- Carries one leg of an air receiver on a concrete floor and holds it down.
- Datum: the outer corner of the leg, an angle of 50 x 50 x 5 mm that stands upright on the foot.
- Fixing: one M12 bolt with a 37 mm washer, in a drop-in anchor set flush with the floor. The anchors are set from marks, so allow 3 mm of error in any direction.
- The washer must lie flat and clear of the leg.
- The foot may reach 50 mm beyond the outer faces of the leg.
- Load: 860 N down with the vessel full of water.
- Damp floor, outdoors in places.
- Three per vessel: 4,500 a year.

The foot is a flat 85 mm square, laser cut from 6 mm S235. It reaches 20 mm beyond the outer faces of the leg, which leaves a ledge for the weld, and 15 mm beyond the leg's toes. The floor sees only 860 N / 7,000 mm² = 0.12 MPa.

The bolt hole is 18 mm, so an M12 bolt has 3 mm of play all round for anchors that are a little off. The wide washer covers it. The hole's centre is 30 mm from each outer face of the leg, so the washer clears the flanges by 6.5 mm when centred and by 3.5 mm with the anchor 3 mm off.

With the hole inside the angle, the foot needs no longer tongue outward. Corners of 2 mm radius take off the sharp points.

CAD program (CadQuery, mm):

```python
"""Foot. The leg's heel stands over the origin."""

import cadquery as cq

PLATE_T = 6
FOOT_W, FOOT_R, FOOT_MARGIN = 85, 2, 20
ANCHOR_D, ANCHOR_AT = 18, 30  # 3 mm of play round an M12 bolt with a wide washer, in a flush drop-in anchor

result = (
    cq.Workplane("XY")
    .box(FOOT_W, FOOT_W, PLATE_T, centered=False)
    .translate((-FOOT_MARGIN, -FOOT_MARGIN, 0))
    .edges("|Z")
    .fillet(FOOT_R)
    .cut(cq.Workplane("XY").center(ANCHOR_AT, ANCHOR_AT).circle(ANCHOR_D / 2).extrude(PLATE_T))
)
```
